The last gear pair in a walking toy turns the drive through 90 degrees and halves its speed. This is the smaller gear. Distances run along its axis from the point where the two axes cross.

- Mate: a nylon bevel wheel with 22 teeth, module 0.8, with teeth shifted by -0.3 module.
- Shaft: steel, 2.5 mm and knurled, from 3.4 to 9.3 mm, where a shoulder begins. A fixed bearing ends at 9.6 mm.
- The crossing shaft is 5.6 mm thick, so nothing may come nearer than 2.8 mm.
- Torque: 42 mN m in use, 110 mN m if a child forces the toy.
- About 60 rpm, greased; quiet, and never adjusted.
- 50,000 a year.

A 22-tooth wheel that turns at half this gear's speed means 11 teeth here. So few would be undercut at the root, so they are shifted outward by 0.3 module, which matches the wheel. I mould the gear in acetal: it runs well against nylon and comes out of the mould with finished teeth.

The teeth lie between 6 and 9.3 mm from the crossing point. At their middle the pitch radius is 3.8 mm, so 42 mN m gives 11 N. With a form factor of 0.35 that is about 12 MPa at the root, and 32 MPa when forced, which acetal can take now and then.

The rear face seats on the shaft's shoulder at 9.3 mm. That sets the mesh without adjustment and clears the bearing by 0.3 mm. In front, a 4.6 mm nose lengthens the grip on the shaft and ends 0.6 mm short of the crossing shaft. The bore is 2.42 mm, a press fit on the knurl, with a lead-in at the back.

The part in CadQuery (millimetres):

```python
"""Bevel pinion."""

from math import acos, atan2, cos, degrees, pi, radians, sin, tan
import cadquery as cq

DRAFT = 1
TIGHT = 0.08
LEAD_IN = 0.3
BEVEL_MESH = (0.8, 22, 11)
SHIFT = 0.3
BACKLASH = 0.12
GEAR_HUB_D = 4.4
TRANSFER_D = 2.5
BEVEL_PINION_Z = (3.4, 6, 9.3)


def polar(radius, angle):
    return radius * cos(radians(angle)), radius * sin(radians(angle))


def flank(module, teeth, shift):
    """Radius and half angle of a 20 degree involute tooth at its root, the foot of its flank, half way and its tip."""
    pitch_r, pressure = module * teeth / 2, radians(20)
    base_r, root_r, tip_r = pitch_r * cos(pressure), pitch_r - (1.25 - shift) * module, pitch_r + (1 + min(shift, shift / 3)) * module
    half = (module * (pi / 2 + 2 * shift * tan(pressure)) - BACKLASH / 2) / (2 * pitch_r) + tan(pressure) - pressure
    foot_r = max(base_r, root_r + module / 5)
    rolls = [(r, acos(min(base_r / r, 1))) for r in (root_r, foot_r, (foot_r + tip_r) / 2, tip_r)]
    return [(r, degrees(half - tan(roll) + roll)) for r, roll in rolls]


def toothed(teeth, points, level):
    """A gear's outline from one flank, with a tooth on +X."""
    outline = cq.Workplane("XY", origin=(0, 0, level))
    for k in range(teeth):
        rise, fall = ([polar(r, k * 360 / teeth + way * half) for r, half in points] for way in (-1, 1))
        outline = outline.lineTo(*rise[0]) if k else outline.moveTo(*rise[0])
        outline = (
            outline.lineTo(*rise[1])
            .threePointArc(rise[2], rise[3])
            .lineTo(*fall[3])
            .threePointArc(fall[2], fall[1])
            .lineTo(*fall[0])
        )
    return outline.close().val()


def pad(d, start, end, taper=DRAFT):
    """A round pad from one level down to another; it narrows by the taper on the way."""
    height = start - end
    return cq.Workplane(
        obj=cq.Solid.makeCone(
            d / 2, d / 2 - height * tan(radians(taper)), height, cq.Vector(0, 0, start), cq.Vector(0, 0, -1)
        )
    )


def bevel_teeth(teeth, mate, shift, front, back):
    """Bevel teeth between two levels from the pitch cone's tip; they have the form of a spur gear on the back cone."""
    module = BEVEL_MESH[0]
    pitch_r, depth, cone = module * teeth / 2, module * mate / 2, atan2(teeth, mate)
    rises = [(r - pitch_r / cos(cone), half * r) for r, half in flank(module, teeth / cos(cone), shift)]
    points = [(pitch_r + rise * cos(cone), depth - rise * sin(cone), width) for rise, width in rises]
    outlines = [
        toothed(teeth, [(level * r / z, 0.97 * width / r) for r, z, width in points], level)
        for level in (front, back)
    ]
    gear = cq.Workplane(obj=cq.Solid.makeLoft(outlines, True))
    return gear.intersect(pad(2 * points[-1][0], back, front))


def make_bevel_pinion():
    """Pressed on up to the transfer shaft's shoulder, which sets the mesh."""
    nose, front, back = BEVEL_PINION_Z
    bore_d = TRANSFER_D - TIGHT
    bore = cq.Workplane("XY", origin=(0, 0, nose)).circle(bore_d / 2).extrude(back - nose)
    return (
        bevel_teeth(BEVEL_MESH[2], BEVEL_MESH[1], SHIFT, front, back)
        .union(pad(GEAR_HUB_D + 0.2, front, nose))
        .cut(bore)
        .cut(pad(bore_d + 2 * LEAD_IN, back, back - 2 * LEAD_IN, 45))
    )


result = make_bevel_pinion()
```
